- Covers the left rear shoulder of a driverless forklift's body and carries two stop buttons and a lamp.
- Datum: truck's centre line, door plane, top of the body's rail.
- Rail: 630 mm out, rear end 1,010 back.
- A fixed top plate ends 365 out, 420 up.
- A hood ends ahead of it, at a seam 408 back at the rail that leans 26° rearward.
- Lug with three M6 threads, upper face 416 up: 410 out at 665 and 800 back, 480 out at 730.
- Inside, a bulkhead reaches 615 out at the rail, 560 at 120 up, 365 at 320 up.
- Buttons, 22.5 mm: on the flank, 745 back, 156 up; on a face sloped 42°, 545 out, 932 back, 377 up.
- Lamp: upright on the flank, 965 back, 80 up, two M4 screws 110 apart, a 10 mm stem midway between them.
- 40 a year.

At 40 a year a closed mould would never pay, so the cowl is vacuum formed from ABS over a raised tool. Its wall is 4 mm.

The tool must come out, so the walls lean in by 2.6°. The shoulder is rounded to 90 mm and the sloped face's edges to 16, which limits how far the sheet thins there. It thins all the same: over a tool about 420 mm high its area grows 2 to 2.5 times, so 4 mm sheet would end at about 2 mm. The 4 mm wall takes sheet of 8 to 10 mm.

The upper part of the rear slopes at 42° to turn the second button toward a person behind the truck. The formed shell is then trimmed: 1 mm above the rail, 0.5 mm from the top plate, and 3 mm behind the seam, so the hood can open freely.

Three 6.6 mm holes take M6 screws into the lug. The holes for buttons, lamp and screws are drilled in a jig.

CAD program (CadQuery, mm):

```python
"""Left cowl. x runs to the right, y rearward and z up from the floor; the rail's top is at z = 1280."""

import math
import cadquery as cq


def sin(a):
    return math.sin(math.radians(a))


def cos(a):
    return math.cos(math.radians(a))


def tan(a):
    return math.tan(math.radians(a))


HALF = 630
BODY_REAR = 1010
BODY_TOP = 1700
RAIL_TOP = 1280
GAP = 3
TOP_HALF = 365
WALL, DRAFT, EDGE_R, SHOULDER_R, SLOPE, RIM_GAP = 4, 2.6, 16, 90, 42, 1
COWL_SLOPE_Z, SEAM_Y, SEAM_LEAN, COWL_SCREWS = 1587, 408, 26, [(410, 665), (410, 800), (480, 730)]
LAMP_SCREWS = [(0, -55), (0, 55)]

COWL_SLOPE = cq.Plane((0, BODY_REAR, COWL_SLOPE_Z), (1, 0, 0), (0, sin(SLOPE), cos(SLOPE)))
SEAM = cq.Plane((0, SEAM_Y, RAIL_TOP), (1, 0, 0), (0, cos(SEAM_LEAN), -sin(SEAM_LEAN)))


def cowl_side(side, y, z):
    x = side * (HALF - (z - RAIL_TOP) * tan(DRAFT))
    return cq.Plane((x, y, z), (0, 1, 0), (side * cos(DRAFT), 0, sin(DRAFT)))


def half_space(plane, offset=0, depth=2000):
    """A block large enough to cut away all that lies on one side of a plane."""
    return cq.Workplane(plane).workplane(offset=offset).rect(4000, 4000).extrude(depth)


def drill(plane, d, spots=((0, 0),)):
    """Through the wall, into the face that the plane lies on."""
    return (
        cq.Workplane(plane)
        .workplane(offset=0.5)
        .pushPoints(list(spots))
        .circle(d / 2)
        .extrude(-(WALL + 1.5))
    )


def cowl_form(inset, low, front):
    """The solid under both cowls, inset from their outer skin, from z = low and y = front."""
    grow = (RAIL_TOP - low) * tan(DRAFT) - inset / cos(DRAFT)
    y0, y1 = front - 300, BODY_REAR + grow
    base = cq.Sketch().rect(2 * (HALF + grow), y1 - y0).vertices().fillet(30 + grow)
    front_plane = cq.Plane((0, front, BODY_TOP), (1, 0, 0), (0, -cos(4), sin(4)))
    form = (
        cq.Workplane("XY", origin=(0, (y0 + y1) / 2, low))
        .placeSketch(base)
        .extrude(BODY_TOP - inset - low, taper=DRAFT)
        .cut(half_space(front_plane))
        .cut(half_space(COWL_SLOPE, -inset))
    )
    form = form.faces(">Z").edges("|Y").fillet(SHOULDER_R - inset)
    return (
        form.faces()
        .filter(lambda f: f.geomType() == "PLANE" and (f.normalAt() - COWL_SLOPE.zDir).Length < 1e-3)
        .edges()
        .fillet(EDGE_R - inset)
    )


side = -1

trim = cq.Workplane("XY").box(
    700 - TOP_HALF - 0.5, 700, BODY_TOP + 10 - RAIL_TOP - RIM_GAP, centered=False
).translate((-700, 400, RAIL_TOP + RIM_GAP))

lamp = cowl_side(side, 965, 1360)

result = (
    cowl_form(0, RAIL_TOP - 20, 395)
    .cut(cowl_form(WALL, RAIL_TOP - 30, 380))
    .intersect(trim)
    .cut(half_space(SEAM, GAP, -2000))
    .cut(drill(cowl_side(side, 745, 1436), 22.5))
    .cut(drill(COWL_SLOPE, 22.5, [(side * 545, -105)]))
    .cut(drill(lamp, 12))
    .cut(drill(lamp, 4.5, LAMP_SCREWS))
    .cut(drill(cq.Plane((0, 0, BODY_TOP), (1, 0, 0), (0, 0, 1)), 6.6, [(side * x, y) for x, y in COWL_SCREWS]))
)
```
